Inside each fork of a 2 t pallet truck, this part carries the push that swings the load rollers down: 41 kN at rated load and 60 kN if the relief valve opens. The two pins it works between are 1,053 mm apart, and the rod's axis passes through the rear pin but 9 mm below the front one, to clear the fork's top. In front it meets a steel eye block whose flat face is 56 mm behind the pin, with a 20 mm bore 11 deep; behind, it takes an M24 x 1.5 eye bolt, 148 mm from pin to tip with 60 mm of thread and a 12 mm lock nut, by which the fork is levelled. Make 300 a year.

A long strut fails by buckling first. A 36 mm round bar over 1,053 mm holds 154 kN, two and a half times the worst push; 28 mm would give way at 56 kN. The 9 mm offset adds bending: 118 MPa at 60 kN, which the rod's own bowing under that push raises by 8% to 127. With 59 of compression that makes about 186, so plain S355 is enough, and it welds well.

Bright bar needs turning only at its ends. The front has a spigot 10 mm long that centres it in the eye block's bore, then a flat shoulder that takes the push, then a 5 mm bevel for the weld.

The rear is tapped M24 x 1.5 for 46 mm. At 902 mm overall, the eye bolt sits about 43 mm deep at its nominal setting. It can go in 2 to 3 mm or come out further, and the lock nut still has room on its thread.

The model, in CadQuery:

```python
"""Push rod. z runs rearward along its axis, from 0 at the spigot's front end, 46 mm behind the front pin."""

import cadquery as cq

ROD_D, ROD_L, ROD_THREAD, ROD_PITCH, ROD_END = 36, 902, 24, 1.5, 46
ROD_SPIGOT_D = 20
ROD_SPIGOT_L = 10
ROD_BEVEL = 5


def turned(*profile):
    """A profile (r, z) revolved about z."""
    return cq.Workplane("XZ").polyline(profile).close().revolve(360, (0, 0), (0, 1))


def tapped(d, depth, pitch):
    """A blind thread toward -z, with its core hole three pitches deeper."""
    core, end = round(d - pitch, 1) / 2, -depth - 3 * pitch
    return turned((0, 0), (d / 2, 0), (d / 2, -depth), (core, -depth), (core, end), (0, end - 0.6 * core))


def rod_profile():
    """A spigot and a weld bevel for the eye block."""
    spigot, r = ROD_SPIGOT_D / 2 - 0.05, ROD_D / 2
    return [
        (0, 0),
        (spigot - 1, 0),
        (spigot, 1),
        (spigot, ROD_SPIGOT_L),
        (r - ROD_BEVEL, ROD_SPIGOT_L),
        (r, ROD_SPIGOT_L + ROD_BEVEL),
        (r, ROD_L - 1),
        (r - 1, ROD_L),
        (0, ROD_L),
    ]


result = turned(*rod_profile()).cut(tapped(ROD_THREAD, ROD_END, ROD_PITCH).translate((0, 0, ROD_L)))
```
